- Carries the tyre of a mower's driven wheel on its hub motor. Two per mower, 120,000 a year.
- Datum: the motor flange's outer face, z 0 on the wheel's axis, z outward (mm).
- Motor: a drum, 136 across, stands out through the rim. The flange is 160 across. Five M4 holes on 74 radius, at 6° and every 72°, take the rim; five more, at 42° and every 72°, hold the motor together from the inner side; leave their ends free.
- Tyre: soft, slips on from outside, bore 94.2 radius at its inner end and 93.7 at z 31, from z −6 to 38. It must not creep round. Its lip reaches in over the rim's outer end at z 31, to 88.5 radius, and is held under the wheel cover.
- Wheel cover: five bosses end at z 20, on 84.5 radius, at 42° and every 72°; 2.9 mm screws enter them from the inner side.
- Loads: 72 N of weight, kerb shocks, 9 N m peak torque.
- Wet grass, mud, fertiliser.

Peak torque puts 9 / 0.074 = 122 N on the five motor screws together, and 95 N on the tyre seat. That is light enough for a moulding. Glass-filled polypropylene is stiff, and water and fertiliser leave it alone.

A 3 mm floor sits on the motor's flange, and its 136.5 mm bore centres on the drum. The barrel round it is 95 mm in radius and tapers to 94.5 mm at its outer end, as the tyre's bore does, so the tyre is stretched 0.8 mm and grips. Nine keys, 3 mm wide and 1.5 mm high, stop it creeping; each takes about 11 N. A flange at the inner end, 98 mm in radius, is the tyre's stop. The outer end is plain so that the tyre can slip on.

Ten ribs join barrel and floor, placed between the screws. Five hollow posts rise to z 20 for the cover, open from behind so that their screws are reached from the inner side.

The model, in CadQuery:

```python
"""Rim. A barrel with a floor that sits on the motor's flange. z runs outward from the mower's middle: the flange's outer face, z 0 in the brief, lies at z 182 here"""

import math
import cadquery as cq

DRAFT = 0.8  # degrees, on moulded walls
WALL = 3  # the floor
TRIM = 2.5  # the end of a cover post, under its screw's head
WALL_R = WALL / 2
SMALL = (2.9, 2.3, 3.2, 6)
M4_CLEAR = 4.5
TYRE_FROM = 176
LUG_PHASE = 100
RIM_R, RIM_FLOOR, RIM_TOP, RIM_KEYS = 95, 182, 213, 9
COVER_SCREW_R, COVER_POST_Z = 84.5, 202
SHELL_R = 68
FLANGE_SCREW_R = 74


def slope(degrees=DRAFT):
    return math.tan(math.radians(degrees))


def level(z):
    return cq.Workplane("XY", origin=(0, 0, z))


def cover_cones(z0, z1, d):
    """Rounds at the cover screws, of diameter d at z1, that widen down to z0."""
    high = z1 - z0
    return level(z0).polarArray(COVER_SCREW_R, 42, 360, 5).circle(d / 2 + high * slope()).extrude(high, taper=DRAFT)


def ribs(r0, r1, tip, root, thick=1.4):
    """Radial ribs from r0 to r1, which thicken from their tip to their root."""
    high = tip - root
    grow = 2 * high * slope()
    return (
        level(root)
        .polarArray((r0 + r1) / 2, 24, 360, 10)
        .rect(r1 - r0 + grow, thick + grow)
        .extrude(high, taper=DRAFT)
    )


floor, top, bore = RIM_FLOOR + WALL, RIM_TOP, SHELL_R + 0.25

# the barrel and its floor, rounded where they meet
barrel = (
    cq.Workplane("XZ")
    .polyline([
        (bore, RIM_FLOOR),
        (RIM_R - 3.1, RIM_FLOOR),
        (RIM_R - 2.9, TYRE_FROM - 2),
        (RIM_R + 3, TYRE_FROM - 2),
        (RIM_R + 3, TYRE_FROM),
        (RIM_R, TYRE_FROM),
        (RIM_R - 0.5, top),
        (RIM_R - 2.6, top),
        (RIM_R - 3.1, floor),
        (bore, floor),
    ])
    .close()
    .revolve(360, (0, 0, 0), (0, 1, 0))
    .edges("%CIRCLE")
    .edges(cq.selectors.RadiusNthSelector(1))
    .fillet(WALL_R)
)

rim_keys = (
    level(TYRE_FROM - 0.01)
    .polarArray(RIM_R - 0.25, LUG_PHASE, 360, RIM_KEYS)
    .rect(3.5, 3)
    .extrude(RIM_TOP - 2 - (TYRE_FROM - 0.01), taper=0.6)
)

cover_holes = (
    level(RIM_FLOOR)
    .polarArray(COVER_SCREW_R, 42, 360, 5)
    .circle(SMALL[2] / 2)
    .extrude(COVER_POST_Z + 1 - RIM_FLOOR)
)

flange_holes = (
    level(RIM_FLOOR - 1)
    .polarArray(FLANGE_SCREW_R, 6, 360, 10)
    .circle(M4_CLEAR / 2)
    .extrude(WALL + 2)
)

rim = (
    barrel
    .union(rim_keys)
    .union(cover_cones(floor - 1, COVER_POST_Z, 10.6))
    .union(ribs(bore + 1, RIM_R - 2, floor + 14, floor - 1, 1.6))
    .cut(cover_cones(RIM_FLOOR - 0.01, COVER_POST_Z - TRIM, 6.6))
    .cut(cover_holes)
    .cut(flange_holes)
)

result = rim
```
